- This is the front half of a toy robot's forearm, between the upper arm and a claw that holds 20 g.
- Datum: the forearm's axis at its top end; z up, y forward. The rear half meets it at y = 0 and has a pad of its own against the stem's back.
- Upper arm: a stem 17.2 mm wide enters from above and ends in a cross pin, 5.6 mm thick and 23 mm long, side to side at z = -8.5. Between z = -1 and -3.6 the stem's front, which is rounded from side to side, lies about 8.6 mm ahead of the axis.
- The forearm must not rock on that pin under 145 mN·m.
- Claw: a peg 17 mm wide and 10 mm deep enters from below. Between z = -57.1 and -55.3 it narrows to 12 mm.
- A trim ring 49.6 mm across lies under the forearm from z = -57.05 down.
- Needed: 100,000 a year, for indoor play.

Both neighbours can be trapped as the halves close, so neither needs its own screw. I mould the half in ABS, 1.5 mm thick, with a straight pull forward.

At the top an 18.6 mm bore takes the stem, and two ribs carry half-sockets of 5.7 mm for the cross pin. A pin alone is a hinge. A pad 6 mm wide therefore stands against the stem's front, about 6.2 mm above the pin. It stops the forearm one way, and the rear half's pad stops it the other way. At 145 mN·m the pad takes 145 / 6.2 = 23 N. The stem's front is rounded, so it touches only a small part of the pad's 6 x 2.6 mm. ABS yields at about 40 MPa, so 23 / 40 = 0.6 mm² is enough, and the two bed in to that within a few hundredths of a millimetre.

The floor is 1.5 mm thick and ends at z = -57. Its slot, 12.3 mm wide, fits the peg's narrow part, and the wider peg above can't pass.

Two screw bosses on the axis, at z = -18 and -46, draw the halves together. The barrel swells to a radius of 23.3 mm, just inside the trim ring. The round side bosses and the panel line are styling.

CAD program (build123d, mm):

```python
"""Claw arm front. The origin is the brief's, but here Y is up (the brief's z) and Z is forward (its y); X runs to the robot's left."""

import math
from functools import cache
from typing import NamedTuple
from build123d import *

CUT, COMMON = Mode.SUBTRACT, Mode.INTERSECT
FRONT, BACK = OUTER, INNER = 0, 1
WALL = 1.5
DRAFT = 1.2  # degrees, skins and walls
RIB_DRAFT = 0.6  # degrees, ribs and bosses
SHOULDER_DRAFT = 3  # degrees, on the flanges of shafts that lie in the parting
SHUT_DRAFT = 3  # degrees, at windows where cavity and core shut on each other
COVE, ROOT = WALL / 2, 0.4  # radii in the inside corners of walls and at the roots of bosses
RIB = 1.1
GAP = 0.15  # between mouldings that lie against each other
LEAD_IN = 0.3
RELIEF = 0.7  # raised fields
LINE_W, LINE_DEEP = 0.9, 0.4  # panel lines
PILOT_D, PILOT_DEEP, CLEAR_D, BOSS_D = 1.75, 12, 2.5, 4.5
WELL_D, WELL_OUT, WELL_FLOOR, SPIGOT = 4.7, 7, 1.5, 0.8
CLAW_ARM = [(11.2, -4.3), (17, -9), (21, -16.5), (23, -27), (23.3, -40), (22.8, -51), (22, -59)]
CANNON_ARM = [(11.2, -3.3), (17.3, -7.5), (21, -16), (22.7, -27), (23, -42), (22, -55), (19.8, -64.5)]
CROSS_PIN_D = 5.6
CROSS_PIN_DOWN = 8.5
COLLAR_D, COLLAR_BORE = 22, 18.6
COLLAR_PADS = (8.6, 8.1)
FOREARM_SCREWS = [(0, -18), (0, -46)]
SIDE_BOSS_D, SIDE_BOSS_X = 13, 26.8
CLAW_BOSS_Z, CLAW_ARM_L, CANNON_BOSS_Z, CANNON_ARM_L = -32.5, 57, -28, 62.5
CLAW_LINE = [(7.8, -6.5), (7.4, -12), (5.8, -17.6), (-2.4, -21.3), (-8.5, -24.2), (-10, -28), (-9, -56)]
CANNON_LINES = [[(19, -8), (15.3, -8), (13, -11), (13.3, -25), (11.2, -27)], [(24, -55), (14.3, -55.6), (12.2, -52)]]
ARROW_FIELD = [(0, -61), (8, -55.5), (12.6, -47.7), (14.4, -40.6), (8.6, -37), (8.4, -30.6), (10.4, -28.8), (7.5, -15), (0, -8)]
ARROW_PEGS = [(-7.5, -45), (7.5, -45)]
ARROW_PEG_D = 2.6
ARROW_SEAT = 18.4
CANNON_D = 32.6
CANNON_FLANGE_D = 35.4
CANNON_FLATS = 33.8  # across its flange
WRIST = (17, 10, 12)  # the palm's peg: width, depth, width at its groove


def both(points):
    """A symmetric outline from its half at +X, given from the bottom up."""
    return [*points, *((-p[0], *p[1:]) for p in reversed(points) if p[0])]


def flipped(points):
    return [(-p[0], *p[1:]) for p in points]


def oblong(x0, y0, x1, y1, r=0):
    return [(x0, y0, r), (x1, y0, r), (x1, y1, r), (x0, y1, r)]


def inset(points, by):
    """The outline (x, y, corner radius) moved inward."""
    ring = list(zip(points[-1:] + points[:-1], points, points[1:] + points[:1]))
    way = math.copysign(1, sum(p[0] * q[1] - q[0] * p[1] for _, p, q in ring))
    moved = []
    for o, p, q in ring:
        a, b = (Vector(*p[:2]) - Vector(*o[:2])).normalized(), (Vector(*q[:2]) - Vector(*p[:2])).normalized()
        shift = Vector(-a.Y - b.Y, a.X + b.X) * (way * by / (1 + a.dot(b)))
        radius = max(p[2] - by * way * math.copysign(1, a.cross(b).Z), 0.2) if len(p) > 2 and p[2] else 0
        moved.append((p[0] + shift.X, p[1] + shift.Y, radius))
    return moved


def contour(points, z=0):
    """A closed wire through (x, y) or (x, y, corner radius)."""
    corners = []
    for o, p, q in zip(points[-1:] + points[:-1], points, points[1:] + points[:1]):
        at = Vector(p[0], p[1], z)
        if len(p) > 2 and p[2]:
            a, b = (Vector(o[0], o[1], z) - at).normalized(), (Vector(q[0], q[1], z) - at).normalized()
            half = math.acos(a.dot(b)) / 2
            corners.append([at + a * (p[2] / math.tan(half)), at + (a + b).normalized() * (p[2] / math.sin(half) - p[2]), at + b * (p[2] / math.tan(half))])
        else:
            corners.append([at])
    edges = []
    for corner, following in zip(corners, corners[1:] + corners[:1]):
        edges += [Edge.make_three_point_arc(*corner)] if len(corner) == 3 else []
        edges.append(Edge.make_line(corner[-1], following[0]))
    return Wire(edges)


def prism(points, z0, z1, draft=DRAFT, true_at=None):
    """A drafted extrusion that narrows from z0 to z1 and has the outline's size at true_at (or z0)."""
    slope, true_at = math.tan(math.radians(draft)) * math.copysign(1, z1 - z0), z0 if true_at is None else true_at
    return Solid.make_loft([contour(inset(points, (z - true_at) * slope), z) for z in (z0, z1)], ruled=True)


def stroke(path, width):
    """The outline of a band along an open path."""
    ways = [(Vector(*q) - Vector(*p)).normalized() for p, q in zip(path, path[1:])]
    sides = [Vector(-a.Y - b.Y, a.X + b.X) * (width / 2 / (1 + a.dot(b))) for a, b in zip(ways[:1] + ways, ways + ways[-1:])]
    return [(p[0] + s.X, p[1] + s.Y) for p, s in zip(path, sides)] + [(p[0] - s.X, p[1] - s.Y) for p, s in zip(path, sides)][::-1]


def rib(path, z0, z1, thick=RIB):
    """A rib along a path: its tip at z0, its root at z1."""
    return prism(stroke(path, thick), z0, z1, -RIB_DRAFT)


def post(at, d, z0, z1, draft=RIB_DRAFT):
    """A round boss or core pin of diameter d at z0 that thickens toward z1."""
    foot = Plane((at[0], at[1], z0), x_dir=(1, 0, 0), z_dir=(0, 0, z1 - z0))
    if not draft:
        return Solid.make_cylinder(d / 2, abs(z1 - z0), foot)
    return Solid.make_cone(d / 2, d / 2 + abs(z1 - z0) * math.tan(math.radians(draft)), abs(z1 - z0), foot)


def coved(core, toward=Axis.Z, r=COVE):
    """The body of a hollow, rounded where the face at that end meets the walls."""
    end = core.faces().sort_by(toward)[-1]
    return core.solid().fillet(r, [edge for edge in end.edges() if edge.bounding_box().max.Z > 0])


def pin(at, d, z0, z1):
    return post(at, d, z0, z1, 0)


def peg(at, d, root, tip, draft=0, lead=LEAD_IN):
    """A pin with a lead-in at its tip, where its diameter is d."""
    foot = d / 2 + abs(tip - root) * math.tan(math.radians(draft))
    return turned([(0, root), (foot, root), (d / 2, tip - math.copysign(lead, tip - root)), (d / 2 - lead, tip), (0, tip)], at)


def turned(profile, at=(0, 0), along="Z"):
    """A body of revolution from (radius, place on the axis, corner radius) about an axis through at."""
    solid = Solid.revolve(Face(Plane.XZ * contour(profile)), 360, Axis.Z)
    way = {"Z": Rot(0, 0, 0), "X": Rot(0, 90, 0), "-X": Rot(0, -90, 0) * Rot(0, 0, 180), "Y": Rot(-90, 0, 0) * Rot(0, 0, 90)}[along]
    return Pos(*at) * way * solid


def stepped(steps, at=(0, 0), along="X", draft=SHOULDER_DRAFT, cutter=False):
    """A shaft in the parting plane from (diameter, from, to). Its shoulders are drafted by taking plastic away."""
    radii, places = [0, *(d / 2 for d, _, _ in steps), 0], [steps[0][1], *(end for _, _, end in steps)]
    profile = []
    for a, b, place in zip(radii, radii[1:], places):
        lean = (b - a) * math.tan(math.radians(draft))
        profile += [(r, place + lean * ((r == max(a, b)) - cutter)) for r in (a, b)]
    return turned(profile, at, along)


def bore(steps, at=(0, 0), along="X"):
    return stepped(steps, at, along, cutter=True)


def barrel(outline, depth=0):
    """A forearm's body about Y, or the body that lies depth inside it."""
    curve = Edge.make_spline([Vector(r, v) for r, v in outline])
    points = [curve.position_at(k / 8) + curve.tangent_at(k / 8).rotate(Axis.Z, -90) * depth for k in range(9)]
    top, bottom = Vector(0, points[0].Y), Vector(0, points[-1].Y)
    face = Face(Wire([Edge.make_spline(points), Edge.make_line(points[-1], bottom), Edge.make_line(bottom, top), Edge.make_line(top, points[0])]))
    return Rot(0, 90, 0) * Solid.revolve(face, 360, Axis.Y)


def fields(raised, outlines, true_at):
    """Reliefs: what the outlines cut out of a body that stands proud of the skin."""
    return [solid for points in outlines for solid in (raised & prism(points, -2, 40, RIB_DRAFT, true_at)).solids()]


def lines(floor, paths):
    """Cutters for panel lines: narrow bands down to a body that lies under the skin."""
    return [max((prism(stroke(path, LINE_W), -0.4, 40, -RIB_DRAFT, 16) - floor).solids(), key=lambda solid: solid.volume) for path in paths]


def pilot(at, mouth, end):
    """The drafted core hole for a tapping screw."""
    return post(at, PILOT_D, mouth, end, -RIB_DRAFT)


def add_bosses(places, tip=0, deep=PILOT_DEEP):
    """In a hollow: bosses that stand down to tip. Those that reach the parting go on as spigots."""
    add([post(at, BOSS_D, tip, 40) for at in places], mode=CUT)
    add([pilot(at, tip - (0.1 if tip else SPIGOT + 0.1), tip + deep) for at in places])


def round_roots(hollow, r=ROOT):
    """In a hollow: a radius where the ribs, bosses or walls that were last set in it meet the shell."""
    fillet([edge for edge in hollow.edges(Select.NEW) if edge.bounding_box().max.Z > GAP], r)


def add_wells(places):
    """In a hollow: the walls of the screw wells, with seats for the spigots of the other half."""
    add([post(at, WELL_OUT, 0, 40) for at in places], mode=CUT)
    add([pin(at, d, -1, end) for at in places for d, end in ((BOSS_D + GAP, SPIGOT), (CLEAR_D, SPIGOT + WELL_FLOOR + 1))])


def spigots(places):
    return [peg(at, BOSS_D, 0, -SPIGOT) - pilot(at, -SPIGOT - 0.1, 1) for at in places]


def wells(places):
    return [post(at, WELL_D, SPIGOT + WELL_FLOOR, 45) for at in places]


class Forms(NamedTuple):
    """A moulding: the body that the cavity forms, what the core leaves hollow in it, what stands into the core, the cavity's pins that reach past the parting, what is moulded in, and the core's saddles that stand out through windows."""

    outside: Part
    hollow: Part = None
    lugs: tuple = ()
    pins: tuple = ()
    inserts: tuple = ()
    saddles: tuple = ()


def leaning(core, *outlines, parting=0):
    """Saddles: the core where it runs on past the piece, up to outlines that lean so that the cavity can shut on them."""
    return [core & prism(points, parting, parting + 30, SHUT_DRAFT) for points in outlines]


def add_stud_seats(places, d, seat):
    add([post(at, d + 2.8, seat, 40) for at in places], mode=CUT)
    add([post(at, d + 0.1, seat + 12, seat - 1) for at in places])


@cache
def forearm_forms(cannon, half):
    """One half of a forearm, down from the top of its collar. With cannon set it draws the robot's other forearm, which is not used here."""
    outline, length, boss_z = (CANNON_ARM, CANNON_ARM_L, CANNON_BOSS_Z) if cannon else (CLAW_ARM, CLAW_ARM_L, CLAW_BOSS_Z)
    r, ways = SIDE_BOSS_D / 2, ("X", "-X") if half == FRONT else ("-X", "X")
    rim = oblong(-SIDE_BOSS_X - 0.4, -length - (0.9 if cannon else 0.3), SIDE_BOSS_X + 0.4, 0.6)
    white, inward = ways[:1] if cannon else ways, -1 if half == FRONT else 1
    with BuildPart() as outside:
        add(barrel(outline))
        add(turned([(0, 1), (COLLAR_D / 2 - 0.3, 1), (COLLAR_D / 2 + 1, -6), (0, -6)], along="Y"))
        add([turned([(0, 15), (r + 0.4, 15), (r, SIDE_BOSS_X, 1), (0, SIDE_BOSS_X)], (0, boss_z), way) for way in white])
        if half == FRONT and cannon:
            add(fields(barrel(outline, -RELIEF), [both(ARROW_FIELD)], 22))
        if half == FRONT:
            add(lines(barrel(outline, LINE_DEEP), CANNON_LINES + [flipped(path) for path in CANNON_LINES] if cannon else [CLAW_LINE]), mode=CUT)
        add(prism(oblong(-40, -length, 40, 0), 0, 40, RIB_DRAFT), mode=COMMON)
        if half == BACK:
            add(wells(FOREARM_SCREWS), mode=CUT)
    with BuildPart() as hollow:
        add(coved(barrel(outline, WALL) & prism(oblong(-40, WALL - length, 40, outline[0][1] - WALL), -1, 40, RIB_DRAFT, 0), -Axis.Y))
        add([rib([(side * 10.3, -CROSS_PIN_DOWN - 5), (side * 10.3, -2)], 0, 30, 1.3) for side in (-1, 1)], mode=CUT)
        if not cannon:
            round_roots(hollow)
        add([bore([(COLLAR_BORE, -8, 2)], along="Y"), bore([(CROSS_PIN_D + 0.1, -11.8, 11.8)], (0, -CROSS_PIN_DOWN))])
        add(prism(oblong(-3, -3.6, 3, -1), COLLAR_PADS[half], 12, -RIB_DRAFT), mode=CUT)
        add([bore([(SIDE_BOSS_D - 3, 15, SIDE_BOSS_X - 2.7)], (0, boss_z), way) for way in white] + [bore([(8, SIDE_BOSS_X - 1, 30)], (0, boss_z), way) for way in white])
        if cannon:
            add(rib([(-25, 3.8 - length), (25, 3.8 - length)], 0, 30), mode=CUT)
            round_roots(hollow)
            add(rib([(inward * 17.9, boss_z - 6), (inward * 17.9, boss_z + 6)], 0, 30), mode=CUT)
            add(bore([(CANNON_D + 0.1, -length - 1, WALL + 0.2 - length), (CANNON_FLANGE_D + 0.3, WALL + 0.2 - length, 3.2 - length), (CANNON_D - 3, 3.2 - length, 6 - length)], along="Y"))
            add([prism(oblong(side * (CANNON_FLATS / 2 + 0.06), 1 - length, side * 25, 4 - length), 0, 9, -RIB_DRAFT) for side in (-1, 1)], mode=CUT)
            add(bore([(SIDE_BOSS_D + 2.2, 18.6, 19.9), (SIDE_BOSS_D + 0.1, 19.9, 30)], (0, boss_z), ways[1]))
        else:
            add(prism(oblong(-WRIST[2] / 2 - 0.15, -length - 2, WRIST[2] / 2 + 0.15, 4 - length), -1, WRIST[1] / 2 + 0.1, RIB_DRAFT))
        if half == FRONT and cannon:
            add_stud_seats(ARROW_PEGS, ARROW_PEG_D, ARROW_SEAT)
        (add_bosses if half == FRONT else add_wells)(FOREARM_SCREWS)
    return Forms(outside.part, hollow.part, spigots(FOREARM_SCREWS) if half == FRONT else (), saddles=leaning(hollow.part, rim))


forms = forearm_forms(False, FRONT)

with BuildPart() as piece:
    add(forms.outside)
    if forms.hollow:
        add(forms.hollow, mode=CUT)
    if forms.lugs:
        add(forms.lugs)
    if forms.pins or forms.inserts:
        add([*forms.pins, *forms.inserts], mode=CUT)

result = piece.part
```
